A fitter sets how fast a pneumatic cylinder brakes by turning this valve screw. All depths count from the cap's outer face.

- Bore in the cap: a lead-in of 20° a side from 8.4 mm at 5 mm deep, 7.5 mm from 6.2 to 12.3 mm deep, M6 x 0.5 thread from 12.3 to 19.3 mm, then a 5.5 mm chamber.
- The air leaves through a 4 mm hole whose edge is 23 mm deep. The screw must shut it, and open at least 7.5 mm² within about four turns.
- A 5 x 1.5 O-ring seals the screw in the 7.5 mm bore at every setting.
- A fixed ring above limits opening. Its inside tapers at 12° a side, from 7.2 mm at 5 mm deep to a 6 mm bore.
- Adjustment is by a 2 mm hexagon key through that ring.
- Trapped air reaches 20 bar, which pushes outwards with about 90 N.
- Humid factory air, -20 to +80 °C. Quantity: 40,000 a year.

The screw has to meter finely and stay free to turn after years in damp air. Free-cutting stainless 303 suits both, and almost every feature can be turned from bar in one chucking.

Four turns lift the screw 2 mm. A cone of 25° a side in the 4 mm hole then opens about 8.6 mm². The cone starts from a 4.4 mm stem, so it closes on the hole's edge.

The 7.4 mm head carries a groove 5.1 mm across. This leaves 1.2 mm for the 1.5 mm cord, a squeeze of 20 percent, and the ring's friction also holds the setting.

The head's top tapers at 12° a side to 6.6 mm. It meets the matching ring 3.6 mm below the face and wedges there before the screw can come out. About 4 mm of thread remains engaged at that point. The hexagon socket is broached 2.5 mm deep over a drilled pilot.

The model, in CadQuery:

```python
"""Cushion needle. z = 0 is its top, 5.6 below the cap's outer face when shut; its tip points to -z."""

import math
import cadquery as cq

EDGE = 0.3  # broken edges
LEAD = 0.5  # lead-in of seats and shaft ends
DRILL_POINT = 0.3  # a drill's cone, in diameters
RETAINER_L = 5
STOP_CONE, STOP_MOUTH_D, STOP_TIP_D = 12, 7.2, 6.6  # the open needle brakes in the retainer's cone, and so can't jack it out
GLAND_D = 7.5
NEEDLE_THREAD = 6
NEEDLE_PITCH = 0.5
SEAT_D = 4
SEAT_DEPTH = 23
NEEDLE_TURNS = 4
NEEDLE_HEAD_D, NEEDLE_HEAD_L, NEEDLE_THREAD_END, NEEDLE_L = GLAND_D - 0.1, 5.7, 12.9, 19.4
NEEDLE_NECK_D, NEEDLE_NECK_L, NEEDLE_STEM_D, NEEDLE_CONE = 5.3, 1.1, 4.4, 25
NEEDLE_RING_AT = 3.7
NEEDLE_GROOVE_D = 5.1
NEEDLE_GROOVE_W = 2
NEEDLE_KEY, NEEDLE_SOCKET, NEEDLE_KEY_L, NEEDLE_PILOT_L = 2, 2.04, 2.5, 3


def slope(degrees):
    return math.tan(math.radians(degrees))


def turned(points):
    """A round piece from its outline (radius, z), revolved about Z."""
    return cq.Workplane("XZ").polyline(points).close().revolve(360, (0, 0), (0, 1))


STOP_NOSE_L = (NEEDLE_HEAD_D - STOP_TIP_D) / 2 / slope(STOP_CONE)
NEEDLE_SHUT = RETAINER_L - (STOP_MOUTH_D - STOP_TIP_D) / 2 / slope(STOP_CONE) + NEEDLE_TURNS * NEEDLE_PITCH  # depth of the shut needle's top
CONE_TOUCH = SEAT_DEPTH - NEEDLE_SHUT  # from the needle's top to where its cone shuts the seat
CONE_START = CONE_TOUCH - (NEEDLE_STEM_D - SEAT_D) / 2 / slope(NEEDLE_CONE)
NEEDLE_OUTSIDE = [
    # tip and stem
    (SEAT_D / 2 - (NEEDLE_L - CONE_TOUCH) * slope(NEEDLE_CONE), -NEEDLE_L),
    (NEEDLE_STEM_D / 2, -CONE_START),
    (NEEDLE_STEM_D / 2, -NEEDLE_THREAD_END),
    # thread
    (NEEDLE_THREAD / 2 - LEAD, -NEEDLE_THREAD_END),
    (NEEDLE_THREAD / 2, LEAD - NEEDLE_THREAD_END),
    (NEEDLE_THREAD / 2, -NEEDLE_HEAD_L - NEEDLE_NECK_L),
    # neck
    (NEEDLE_NECK_D / 2, -NEEDLE_HEAD_L - NEEDLE_NECK_L),
    (NEEDLE_NECK_D / 2, -NEEDLE_HEAD_L),
    # head with its ring groove
    (NEEDLE_HEAD_D / 2 - EDGE, -NEEDLE_HEAD_L),
    (NEEDLE_HEAD_D / 2, EDGE - NEEDLE_HEAD_L),
    (NEEDLE_HEAD_D / 2, -NEEDLE_RING_AT - NEEDLE_GROOVE_W / 2),
    (NEEDLE_GROOVE_D / 2, -NEEDLE_RING_AT - NEEDLE_GROOVE_W / 2),
    (NEEDLE_GROOVE_D / 2, -NEEDLE_RING_AT + NEEDLE_GROOVE_W / 2),
    (NEEDLE_HEAD_D / 2, -NEEDLE_RING_AT + NEEDLE_GROOVE_W / 2),
    (NEEDLE_HEAD_D / 2, -STOP_NOSE_L),
    (STOP_TIP_D / 2, 0),
]

pilot = turned([
    (0, 0),
    (NEEDLE_KEY / 2, 0),
    (NEEDLE_KEY / 2, -NEEDLE_PILOT_L),
    (0, -NEEDLE_PILOT_L - DRILL_POINT * NEEDLE_KEY),
])
socket = cq.Workplane("XY").polygon(6, NEEDLE_SOCKET / math.cos(math.pi / 6)).extrude(-NEEDLE_KEY_L)

needle = turned([(0, -NEEDLE_L), *NEEDLE_OUTSIDE, (0, 0)]).cut(pilot).cut(socket)

result = needle
```
